Two preloaded bearings on a ball screw must be held in their housing. Datum in mm: the bearings' end face z 0, pointing out of the housing; screw axis x 0, y 0.
- Bearings: sealed on both sides and greased for life; outer ring 28 outside; the inner ring, 17.1 across, turns and must not be touched. A matched pair may be 0.5 narrower than nominal.
- Housing: 28 mm bore, ending at z 2.
- Four M4 × 25 screws come through the housing at y ±15.5, x ±11, and reach z 10.4.
- A 17 mm spacer turns inside the part, up to z 9. There a hexagon nut begins, 21.9 over its corners.
- The housing's foot lies 16 from the axis on the +x side.
- It resists 468 N of thrust and must keep grease in and dirt out.
- 1,500 pieces a year.

The part has to press on the outer rings before it can touch the housing, even with the narrowest pair. Its spigot is therefore 3 mm long where the bore has 2 mm left: the flange stands 1 mm off, or 0.5 mm at worst.

A flange that stands off is bent by its screws, which sit 19 mm from the axis while the rings are loaded at about 12.7 mm. I estimate 190 MPa in the plate, still to be tested. That asks for steel, so it is C45, 8 mm thick and threaded right through.

It is sawn from flat bar as a 40 × 30 mm slice, which stays 1 mm clear of the foot, then turned. The 27.9 mm spigot slips into the bore; a shallow recess keeps its pressure on the outer rings' rims. An 18 mm hole leaves 0.5 mm round the spacer. That is too wide to seal by itself, as a gap seal wants about 0.1 to 0.3 mm: the bearings' own seals keep grease in and dirt out, and the gap only holds coarse dirt off them. On the outside a 23 mm recess, 2.6 mm deep, gives the turning nut room. The part is blackened.

The part in FreeCAD (millimetres):

```python
"""Bearing retainer. z = 0 is the spigot's face, which presses on the outer rings."""

import FreeCAD as App
import Part
from FreeCAD import Vector


def four(a, b):
    return [(i * a, j * b) for i in (-1, 1) for j in (-1, 1)]


MOUTH = 0.3
STEP_D = 23
STEP_RELIEF = 0.5
RETAINER_W, RETAINER_H, RETAINER_T, SPIGOT_D, SPIGOT_L = 40, 30, 8, 27.9, 3  # the spigot bears before the flange can, even on the narrowest matched pair (ISO 492)
RETAINER_BORE, LOCK_RECESS = 18, 2.6  # a running gap round the spacer, and room for the lock nut
RETAINER_SCREWS = four(15.5, 11)  # they come through the housing, close round the spigot; 1.5 N m, with locking compound
UP = Vector(0, 0, 1)
DOWN = Vector(0, 0, -1)


def drill(shape, points, z, direction, d, depth, chamfer_by=0):
    """A hole at each point."""
    for x, y in points:
        start = Vector(x, y, z)
        shape = shape.cut(Part.makeCylinder(d / 2, depth, start, direction))
        if chamfer_by:
            shape = shape.cut(Part.makeCone(d / 2 + chamfer_by, d / 2, chamfer_by, start, direction))
    return shape


ON_AXIS = [(0, 0)]

spigot = Part.makeCylinder(SPIGOT_D / 2, SPIGOT_L)
spigot = spigot.makeChamfer(MOUTH, [e for e in spigot.Edges if abs(e.CenterOfMass.z) < 0.01])
flange = Part.makeBox(RETAINER_H, RETAINER_W, RETAINER_T, Vector(-RETAINER_H / 2, -RETAINER_W / 2, SPIGOT_L))
retainer = spigot.fuse(flange).removeSplitter()

retainer = drill(retainer, ON_AXIS, 0, UP, RETAINER_BORE, SPIGOT_L + RETAINER_T)
retainer = drill(retainer, ON_AXIS, 0, UP, STEP_D, STEP_RELIEF)
retainer = drill(retainer, ON_AXIS, SPIGOT_L + RETAINER_T, DOWN, STEP_D, LOCK_RECESS)
retainer = drill(retainer, [(z, y) for y, z in RETAINER_SCREWS], SPIGOT_L, UP, 4, RETAINER_T, MOUTH)

result = retainer
Part.show(result)
```
